- Deck for the boards of a teaching robot that climbs trees. Pupils must be able to see the wiring on both sides of it.
- Datum: midway between the two lower mounting bolts. Positions are across (right positive), then up, in mm.
- Mounting: four M3 bolts at ±8, at heights 0 and 74.
- Controller, M3 posts: (18, 136.5), (16.8, 88.2), (-34, 103.4).
- Motor driver, M3 posts: (-0.5, 48.5), (34.5, 7), (-36.9, 7).
- Heat sink hanger, M3: (16.9, -5.6). Switch tab, M3: (-17, 78).
- Battery shelf: two prongs, 4 mm high and 2 mm thick, at (-40, 100) and (-40, 116).
- A switch bracket passes the right edge at 44.5. A heat sink begins 11.5 below the datum. Leg motors end at 161 above it.
- A knock of 20 N on the top edge; dry weather.
- 50 a year.

Seeing both sides of the wiring calls for a clear sheet, and acrylic laser cuts with a clean edge and all its holes in one pass. The price is that acrylic cracks under tight screws and crazes with thread lock. Its fasteners are held to 0.15 N m and stay dry.

The plate is 88 x 160 mm. Its right edge lies at 44 mm, 0.5 mm from the switch bracket, and its lower edge lies 0.5 mm above the heat sink. The top edge is at 149 mm, below the ends of the leg motors. The corners have an 11 mm radius.

It is 3 mm thick. A 20 N knock on the top edge acts 75 mm above the upper bolts: 20 × 75 / 121 = 12 MPa on average across that section. It is higher right at the holes, but acrylic has room for that.

Twelve round holes of 3.4 mm take the M3 screws and posts. Two upright slots take the shelf's prongs with 0.2 mm of play across their thickness, so the shelf can't turn about its single screw.

CAD program (build123d, mm):

```python
"""Electronics plate.

The origin is the middle of its lower edge, 11 mm below the brief's datum; y runs up.
Heights such as UNO_Z are the robot's, in which the lower edge is at 294 and the datum at 305.
"""

import math
from build123d import *

SHEET = 2
M3_CLEAR = 3.4
BOLT_X = 6.5  # for the robot's lower arms; places no hole in this plate
UPPER_BOLT_X = 8
PLATE_W, PLATE_H, PLATE_T, PLATE_R, PLATE_Z = 88, 160, 3, 11, 294
UPPER_Z = 342
UPPER_ARMS = (37, -37)
EYE_X = 18
UNO_X, UNO_Z = 32, 444  # the corner by the barrel socket
UNO_HOLES = [(14, 2.5), (15.2, 50.8), (66, 35.6), (66, 7.6)]  # Arduino Uno pattern; the first three are used
DRIVER_HOLES = [(-0.5, 353.5), (34.5, 312), (-36.9, 312)]
SILVER_L = 22
SILVER_HOLE = (12.5, 1.5)
SILVER_Z = PLATE_Z - 0.5 - SILVER_L / 2
HANGER_PITCH = 16
HANGER_TILT = 16
BATTERY_Z = 413
SHELF_W = 20
SHELF_LEG_X, PRONG_W, PRONG_PLAY = -40, 4, 0.2  # two prongs of the shelf's leg stand in slots of the plate, so it can't turn about its screw
RUN_TAB_X = -23.5
RUN_TAB_Z = 383
RUN_TAB_BOLT = 6.5
UPPER_ARM_HOLES, LOWER_ARM_HOLES, EYE_HOLES = ([(side * x, 0) for side in (1, -1)] for x in (UPPER_BOLT_X, BOLT_X, EYE_X))
UPPER_ARM_BOLTS = [(x, z) for z in UPPER_ARMS for x, _ in UPPER_ARM_HOLES]
UNO_POSTS = [(UNO_X - u, UNO_Z - v) for u, v in UNO_HOLES[:3]]
HANGER_BOLT = (SILVER_HOLE[0] + HANGER_PITCH * math.sin(math.radians(HANGER_TILT)), SILVER_Z + SILVER_HOLE[1] + HANGER_PITCH * math.cos(math.radians(HANGER_TILT)))
RUN_BOLT = (RUN_TAB_X + RUN_TAB_BOLT, RUN_TAB_Z)
PLATE_HOLES = [*UNO_POSTS, *DRIVER_HOLES, HANGER_BOLT, RUN_BOLT, *[(x, UPPER_Z + z) for x, z in UPPER_ARM_BOLTS]]
PRONGS = [(SHELF_LEG_X, BATTERY_Z + way * (SHELF_W - PRONG_W) / 2) for way in (1, -1)]

with BuildPart() as plate:
    with BuildSketch():
        with Locations((0, PLATE_H / 2)):
            RectangleRounded(PLATE_W, PLATE_H, PLATE_R)
        with Locations(*[(x, z - PLATE_Z) for x, z in PLATE_HOLES]):
            Circle(M3_CLEAR / 2, mode=Mode.SUBTRACT)
        with Locations(*[(x, z - PLATE_Z) for x, z in PRONGS]):
            SlotCenterToCenter(PRONG_W + PRONG_PLAY, SHEET + PRONG_PLAY, rotation=90, mode=Mode.SUBTRACT)
    extrude(amount=PLATE_T)

result = plate.part
```
